Crews change a worn carbide nozzle insert on site, so a cap must hold it on the end of its supply tube and release it quickly. Datum: the tube's lower shoulder, distances downward.
- Tube: M16 × 1.5 male thread from 3 to 13 mm, then an 11.9 mm nose to 30 mm.
- Insert: starts at 30 mm; head 11.9 × 8 mm with a 0.3 mm chamfer on its lower edge, shank 5.96 mm, ending at 58.5 mm, where the jet leaves.
- An O-ring of 9 mm outside diameter seals tube to insert at 500 bar.
- The tip works 4 mm off the steel, tilted up to 30°, in rebounding water and garnet.
- Needed: 100 a year, plus spares.

The insert lines the jet's whole way, so the cap never carries slurry inside. It needs corrosion resistance and a sound thread more than hardness, and I turn it from 316 stainless.

Pressure on the 9 mm seal pushes the insert down with 3.2 kN. A step from the 12 mm bore to the 6 mm bore catches its head at about 44 MPa.

The cap is 57.5 mm long and stops 1 mm short of the tube's shoulder, so tightening always clamps the insert. Outside it is 21 mm, tapering to 10 mm at the tip. A full-width end would touch the steel at 30°: 10.5 × sin 30° is 5.3 mm, more than the 4 mm gap.

Two flats, 18 mm apart, take a spanner below the thread, where 3 mm of wall remains.

The part in build123d (millimetres):

```python
"""Nozzle cap. z = 0 is its upper end, 1 mm below the tube's shoulder, and z runs down to the tip."""

import math
from build123d import *

FINE = 1.5
POINT = 140
HEAD_END = 98
SEAL_T = 1.5
TUBE_L = 26
TUBE_STUD_D, TUBE_STUD_L, TUBE_NOSE_D, TUBE_NOSE_L = 16, 13, 12, 17
NOZZLE_D, NOZZLE_CONE_L, NOZZLE_TIP_D, TIP, NOZZLE_GAP = 21, 25, 10, 184, 1
NOZZLE_AF, NOZZLE_FLATS = 18, (20, 31)  # for the spanner, below the thread
INSERT_HEAD_L = 8
INSERT_D = 6
TUBE_TOP = HEAD_END + SEAL_T
TUBE_END = TUBE_TOP + TUBE_L + TUBE_STUD_L + TUBE_NOSE_L
NOZZLE_TOP = TUBE_TOP + TUBE_L + NOZZLE_GAP


def broken(corners):
    """Corners (diameter, z) of a turned outline; a third number chamfers that corner."""
    points = []
    for before, corner, after in zip([corners[-1], *corners], corners, [*corners[1:], corners[0]]):
        for d, z, *_ in (before, after) if len(corner) == 3 else ():
            share = corner[2] / math.hypot((d - corner[0]) / 2, z - corner[1])
            points.append((corner[0] + (d - corner[0]) * share, corner[1] + (z - corner[1]) * share))
        points += [corner] * (len(corner) == 2)
    return points


def spin(corners, mode=Mode.ADD):
    """Revolves an outline about z."""
    with BuildSketch(Plane.XZ) as half:
        with BuildLine():
            Polyline([(d / 2, z) for d, z in broken(corners)], close=True)
        make_face()
    revolve(half.sketch, Axis.Z, mode=mode)


def point(d, angle=POINT):
    """How far a drill's point runs ahead of its full diameter."""
    return d / 2 / math.tan(math.radians(angle / 2))


def spanner_flats(across, span):
    with Locations([(s * across, 0, sum(span) / 2) for s in (-1, 1)]):
        Box(across, 2 * across, span[1] - span[0], mode=Mode.SUBTRACT)


NOZZLE_L, INSERT_SEAT, NOZZLE_THREAD = TIP - NOZZLE_TOP, TUBE_END + INSERT_HEAD_L - NOZZLE_TOP, TUBE_STUD_L + 1
NOZZLE_CAP = [(TUBE_STUD_D, 0), (NOZZLE_D, 0, 0.6), (NOZZLE_D, NOZZLE_L - NOZZLE_CONE_L), (NOZZLE_TIP_D, NOZZLE_L, 0.6), (INSERT_D, NOZZLE_L), (INSERT_D, INSERT_SEAT), (TUBE_NOSE_D, INSERT_SEAT), (TUBE_NOSE_D, NOZZLE_THREAD + 3 + point(TUBE_STUD_D - FINE - TUBE_NOSE_D)), (TUBE_STUD_D - FINE, NOZZLE_THREAD + 3), (TUBE_STUD_D - FINE, NOZZLE_THREAD), (TUBE_STUD_D, NOZZLE_THREAD)]

with BuildPart() as cap:
    spin(NOZZLE_CAP)
    spanner_flats(NOZZLE_AF, NOZZLE_FLATS)

result = cap.part
```
